- One of two uprights that hold a navigation scanner above an indoor robot.
- Foot: stands on a 30 mm wide beam, the datum. An M8 screw comes up through the beam on the post's axis.
- Head: a plate lies across both posts, its underside 691 mm above the datum, with an M8 screw down the post's axis.
- Inner face: a flat stay is held by M6 screws at 15 and 115 mm. A corner bracket takes one M6 screw 18 mm below the head.
- The second post stands 150 mm away, centre to centre.
- Load: 50 N sideways at the head, half of a child's tug. The post's own bending may move the head by 5 mm at most.
- A 5 mm cable is tied along its back.
- 6 a year, and fittings differ between customers.

Stiffness sizes this post, and its side fixings suggest the stock: 30 x 30 mm T-slot profile in 6063-T6. It is sawn to 691 mm, and the core is tapped M8 at both ends, 23 mm deep, for the foot and head screws.

The section has about 36,500 mm4. As a cantilever under 50 N it bends 2.2 mm, and the stress at the foot is 14 MPa. A 20 mm profile of the same shape would bend five times as far, about 11 mm, and miss the limit.

Stay and bracket screw into nuts in the slots, so the post needs no cross holes, and a customer's extra fitting can go at any height. The rear slot gives the cable ties a hold. At six a year, a saw cut and two threads are all the work there is.

CAD program (OpenSCAD, mm):

```openscad
// Mast post.

$fn = 96;
eps = 0.01;

// T-slot profile, slot 8, core for M8
BAR = 30;
CORE = 6.8;
END_THREAD = 23;
SLOT = [[4.1, BAR / 2 + eps], [4.1, 13], [8.25, 13], [8.25, 9.6], [4.5, 6]];

DECK_Z = 775;
SHELL_T = 4;
BEAM_Z = DECK_Z - SHELL_T;
MAST_TOP = 1462;

module slot() {
    polygon(concat(SLOT, [for (i = [len(SLOT) - 1 : -1 : 0]) [-SLOT[i][0], SLOT[i][1]]]));
}

module profile_outline() {
    difference() {
        square(BAR, center = true);
        for (turn = [0 : 90 : 270])
            rotate(turn) slot();
        circle(d = CORE);
    }
}

// T-slot profile along z from 0; the core is tapped M8 at both ends.
module profile(length) {
    difference() {
        linear_extrude(length) profile_outline();
        translate([0, 0, -eps])
            cylinder(d = 8, h = END_THREAD + eps);
        translate([0, 0, length - END_THREAD])
            cylinder(d = 8, h = END_THREAD + eps);
    }
}

profile(MAST_TOP - BEAM_Z);
```
